- Job: the backbone of a child's tricycle, joining steering head, saddle post and rear cross member.
- Datum: the floor under the front axle. Distances run rearward, then up.
- Head tube: 35 mm outside, leaning back 10 degrees. The joint's centre is at 59, 337.
- Saddle post: 25 mm tube, leaning back 15 degrees. Its axis meets this part's axis at 295, 152.
- Rear cross member: the underside of its top is 125 up, and the front face of its rear lip is at 538. The part ends at that lip.
- Rear axle: 12 mm, at 500, 85. The part passes above it.
- Load: 500 N down on the saddle's nose, 164 mm behind the datum, with the wheels 500 mm apart. This gives 99 Nm of bending at the post.
- Outdoors, in rain and wet sand.
- 20,000 a year.

The part has to come down from the head and then run level through the 34 mm between the axle's top and the cross member. A 32 mm tube fits there with 1 mm on each side. It is also wider than the 25 mm post, so the post's notched foot can be welded all round.

With a 1.5 mm wall the section modulus is 1,047 mm³, and 99 Nm gives 95 MPa. Mild steel S235 is enough, and it welds and bends easily.

One 38 degree bend does the whole job. Its radius is 96 mm, three diameters, and it starts about 30 mm behind the post's foot, so the post stands on straight tube. The front end is notched to the 35 mm head tube to close the weld gap. The rear end stops 0.3 mm short of the lip. A 4 mm hole in the underside, 18 mm from that end, vents the tube for coating and drains it afterwards. The tube is powder coated once welded.

The model, in FreeCAD:

```python
"""Main tube. The origin is the joint's centre in the head tube, 59 mm behind the brief's datum and 337 mm above it; y runs rearward and z up."""

import FreeCAD as App
import Part
from FreeCAD import Vector
from math import cos, radians, sin, tan

FRONT_R = 120
REAR_R = 85
WHEELBASE = 500
RAKE, FORK_LEAN = 10, 8  # the steering axis leans back, and the fork's legs lean further
TUBE_WALL = 1.5
FORK_H = 144
HEAD_D = 35
HEAD_L = 73
MAIN_D, MAIN_AT, MAIN_SLOPE = 32, 81, 38
MAIN_BEND, DRAIN_D, DRAIN_AT = 96, 4, 18
STEP_L = 80
STEP_T = 2
STEP_TOP = 42
STEP_GAP = 1
MAIN_Y = FORK_H * sin(radians(RAKE + FORK_LEAN)) + MAIN_AT * sin(radians(RAKE))
MAIN_Z = FRONT_R + FORK_H * cos(radians(RAKE + FORK_LEAN)) + MAIN_AT * cos(radians(RAKE))
MAIN_DROP = MAIN_Z - (REAR_R + STEP_TOP - STEP_T - STEP_GAP - MAIN_D / 2)
MAIN_END = WHEELBASE + STEP_L / 2 - STEP_T - 0.3 - MAIN_Y
MAIN_PATH = [(0, 0), (MAIN_DROP / tan(radians(MAIN_SLOPE)), -MAIN_DROP), (MAIN_END, -MAIN_DROP)]  # (y, z)
DRAIN = Vector(0, MAIN_END - DRAIN_AT, -MAIN_DROP - MAIN_D / 2)


def bent(corners, radius, d, wall=0):
    """Tube or rod along a centre line with one bend radius."""
    start, corner, end = [Vector(0, y, z) for y, z in corners]
    back = (start - corner).normalize()
    ahead = (end - corner).normalize()
    half = back.getAngle(ahead) / 2
    setback = radius / tan(half)
    p = corner + back * setback
    q = corner + ahead * setback
    middle = corner + (back + ahead).normalize() * (radius / sin(half) - radius)
    path = Part.Wire([
        Part.LineSegment(start, p).toShape(),
        Part.Arc(p, middle, q).toShape(),
        Part.LineSegment(q, end).toShape(),
    ])

    def rod(r):
        profile = Part.Wire(Part.makeCircle(r, start, back * -1))
        return path.makePipeShell([profile], True, False)

    if wall:
        return rod(d / 2).cut(rod(d / 2 - wall))
    return rod(d / 2)


head = Part.makeCylinder(HEAD_D / 2, HEAD_L, Vector(0, 0, -HEAD_L / 2))
head.rotate(Vector(0, 0, 0), Vector(1, 0, 0), -RAKE)

# vent and drain
drain = Part.makeCylinder(DRAIN_D / 2, MAIN_D / 2, DRAIN - Vector(0, 0, MAIN_D / 4))

result = bent(MAIN_PATH, MAIN_BEND, MAIN_D, TUBE_WALL).cut(head).cut(drain)
Part.show(result)
```
